- Passes a servo motor's torque to the input gear of a robot's elbow reducer.
- Datum: the motor's mounting face, with distances along its shaft.
- Shaft: 14 mm, ending at 30 mm, with a 5 mm wide key and an M5 thread in its end. A 20 mm collar on it ends at 8 mm.
- Mating wheel: 28 spur teeth of module 1.5, from 19 to 30 mm, on a parallel axis 36 mm away.
- The pinion goes in with the motor, through a 36 mm hole in the housing.
- Peak torque 9 N m, both ways, with frequent reversals; up to 4,500 rpm, in oil.
- A flat wall stands 2 mm beyond the shaft's end.
- Flanks can't be machine-finished after hardening.
- 200 a year.

The centre distance settles the teeth: 2 × 36 / 1.5 − 28 = 20. Their tips measure 33 mm, so the pinion passes the 36 mm hole with 1.5 mm all round.

At 9 N m the tooth force is 9 / 0.015 = 600 N. Over 11 mm of face that bends the root by about 115 MPa, which is light for case-hardened 16MnCr5. The hard case is there for wear under constant reversal. The blank is turned, broached, hobbed and hardened. Then the bore is ground, and the flanks are lapped with the mating wheel.

A plain 11 mm disc would have nothing to locate it, so a 24 mm hub runs back to the motor's collar. It sets the teeth opposite the wheel and doubles the length on the shaft to 22 mm. The hub leaves 2.4 mm of steel over the keyway's corners.

The wall 2 mm beyond the shaft leaves no room for an end screw, so the bore is 0.02 mm under the shaft's size and a press fit holds the pinion. It grips at about 100 MPa. Pushed on cold, the pinion would need some 9 kN, all of it through the motor's bearings. So it is warmed to 170 °C, which opens the bore by 0.024 mm, and a screw in the shaft's end draws it up to the collar. That screw comes out again before the motor goes in. The fit alone holds 9,000 × 0.007 = 63 N m, seven times the peak, and stops the pinion from creeping and rattling; the key is a safeguard should it ever slip.

CAD program (CadQuery, mm):

```python
"""Axis 3 pinion, on the elbow motor's shaft. The motor's mounting face lies at z = -22, and the shaft points to -z"""

import math
import cadquery as cq

PRESS = 0.02
MOTOR_3_PAD = -22
GEAR_3 = (-52, -41)
PINION_3 = (1.5, 20, 0)
BACKLASH = 0.04
ELBOW_MOTOR = (100, 146, 115, 6, 95, 10, 14, 30)
KEY_DEPTH = {3: (1.8, 1.4), 4: (2.5, 1.8), 5: (3, 2.3), 8: (4, 3.3)}  # DIN 6885 by the key's width: in the shaft, in the hub; thin hubs and hollow shafts take a narrower key than the table's


def polar(r, angle):
    return r * math.cos(math.radians(angle)), r * math.sin(math.radians(angle))


def half_gap(module, teeth, shift, backlash, r):
    """Half the angle between two 20 degree involute teeth at radius r."""
    pressure = math.radians(20)
    here = math.acos(min(1, module * teeth / 2 * math.cos(pressure) / r))
    tooth = (math.pi / 2 + 2 * shift * math.tan(pressure) - backlash / module) / teeth + math.tan(pressure) - pressure - math.tan(here) + here
    return 180 / teeth - math.degrees(tooth)


def tip_d(gear):
    return gear[0] * (gear[1] + 2 + 2 * gear[2])


def thinning(gear):
    """What a gear's teeth give up to their mesh's backlash."""
    return BACKLASH * gear[0] / 2


def tooth_gap(gear, start, end):
    """The gap next to the tooth on +x."""
    module, teeth, _ = gear
    radii = [tip_d(gear) / 2 - module * depth for depth in (2.25, 2, 1.75, 1.55, 1.3, 0.9, 0.45, -0.05)]
    middle = 180 / teeth
    right, left = (
        [polar(r, middle + s * half_gap(*gear, thinning(gear), r)) for r in radii]
        for s in (-1, 1)
    )
    right.reverse()
    return (
        cq.Workplane("XY", origin=(0, 0, start))
        .moveTo(*right[0])
        .spline(right[1:], includeCurrent=True)
        .lineTo(*left[0])
        .spline(left[1:], includeCurrent=True)
        .threePointArc(polar(radii[-1], middle), right[0])
        .close()
        .extrude(end - start)
    )


gear = PINION_3
bore = ELBOW_MOTOR[6] - PRESS
key = 5
start, shoulder = GEAR_3
end = MOTOR_3_PAD - 8
chamfer = 0.3

wheel = (
    cq.Workplane("XY", origin=(0, 0, start))
    .circle(tip_d(gear) / 2)
    .extrude(shoulder - start)
    .edges("%CIRCLE")
    .chamfer(chamfer)
    .faces(">Z")
    .workplane()
    .circle(24 / 2)
    .extrude(end - shoulder)
    .faces(">Z")
    .edges()
    .chamfer(chamfer)
    .faces(">Z")
    .workplane()
    .hole(bore)
    .edges(cq.selectors.RadiusNthSelector(0))
    .chamfer(chamfer)
)

# keyway
top = bore / 2 + KEY_DEPTH[key][1]
wheel = wheel.cut(
    cq.Workplane("XY", origin=(0, 0, start)).box(top, key, end - start, centered=(False, True, False))
)

# Spur teeth, the first on +x.
gap = tooth_gap(gear, start, shoulder)
for k in range(gear[1]):
    wheel = wheel.cut(gap.rotate((0, 0, 0), (0, 0, 1), 360 * k / gear[1]))

result = wheel
```
